The side of an underwater vehicle's chassis is an upper and a lower rail with frames between them. When the vehicle is lifted, the rails must not slide past each other. One part is wanted that ties them together in each bay.

- Frames leave a clear bay 341 long.
- The rails' flat outer faces are flush. From mid-height, each covers 115 to 135, up or down.
- Ground bolts with a 9 mm shank enter the rails 125 from mid-height, 156 to each side of the bay's middle.
- Each bolt passes up to 3.1 kN in a lift at twice the weight.
- A foam float, 336 × 224, is to be glued on the outside of most of them.
- Every gram has to be floated. Sea water.
- 160 pieces a year.

The bolts decide the sheet. At 3.1 kN a 9 mm shank in 3 mm of aluminium bears with 115 MPa, which 6061-T6 stands well. The bolts must not slip, as slip in every bay adds up to sag, so the four holes are reamed to the shank, through panel and rail together with the chassis lined up. Reamed apart, four such close holes would not all meet their seats.

The panel is 336 × 270, which leaves 2.5 to each frame and covers both rails. Shear runs from corner to corner, so metal is needed along the diagonals. Four windows leave a cross of 44 mm strips between the bolts and a rim round it, and save about 0.3 kg a panel. One diagonal in tension carries 3.1 kN at about 24 MPa, even if the other has bowed. The cross and the rim's two ends also give the float its glue faces; it stops 3 short of the rim's upper and lower strips.

Everything is flat, so a laser cuts the outline and the windows, and the four bolt holes at 8.5, which leaves metal for the reamer. The windows' corners have a radius of 12 against cracks, and the panel is anodised.

The part in OpenSCAD (millimetres):

```openscad
// Shear panel.

$fn = 96;
eps = 0.01;

RAIL_Z = [115, 135];
RAIL_MID_Z = (RAIL_Z[0] + RAIL_Z[1]) / 2;
// sheet; from its ends to its bolts; width of its diagonals
PANEL_T = 3;
PANEL_EDGE = 12;
PANEL_BRACE = 44;
PANEL_L = 336;
FIT_SHANK = 9;

function corners(x, y) = [for (i = [-1, 1], j = [-1, 1]) [i * x, j * y]];

function panel_bolts(length) = corners(length / 2 - PANEL_EDGE, RAIL_MID_Z);

// Rounds the outer corners of a profile.
module rounded(r) {
    offset(r = r) offset(delta = -r) children();
}

// Plain holes that go up through the sheet at each place.
module drilled(places, d, depth) {
    for (place = places)
        translate([place[0], place[1], -eps])
            cylinder(d = d, h = depth + 2 * eps);
}

// Four windows leave a cross between the four bolts, and a rim.
module braced_outline(length) {
    x = length / 2 - PANEL_EDGE;
    y = RAIL_MID_Z;
    difference() {
        rounded(4) square([length, 2 * RAIL_Z[1]], center = true);
        rounded(12) difference() {
            square([2 * (x - PANEL_EDGE), 2 * RAIL_Z[0]], center = true);
            for (side = [-1, 1])
                rotate(side * atan2(y, x))
                    square([2 * length, PANEL_BRACE], center = true);
        }
    }
}

difference() {
    linear_extrude(PANEL_T) braced_outline(PANEL_L);
    drilled(panel_bolts(PANEL_L), FIT_SHANK, PANEL_T);
}
```
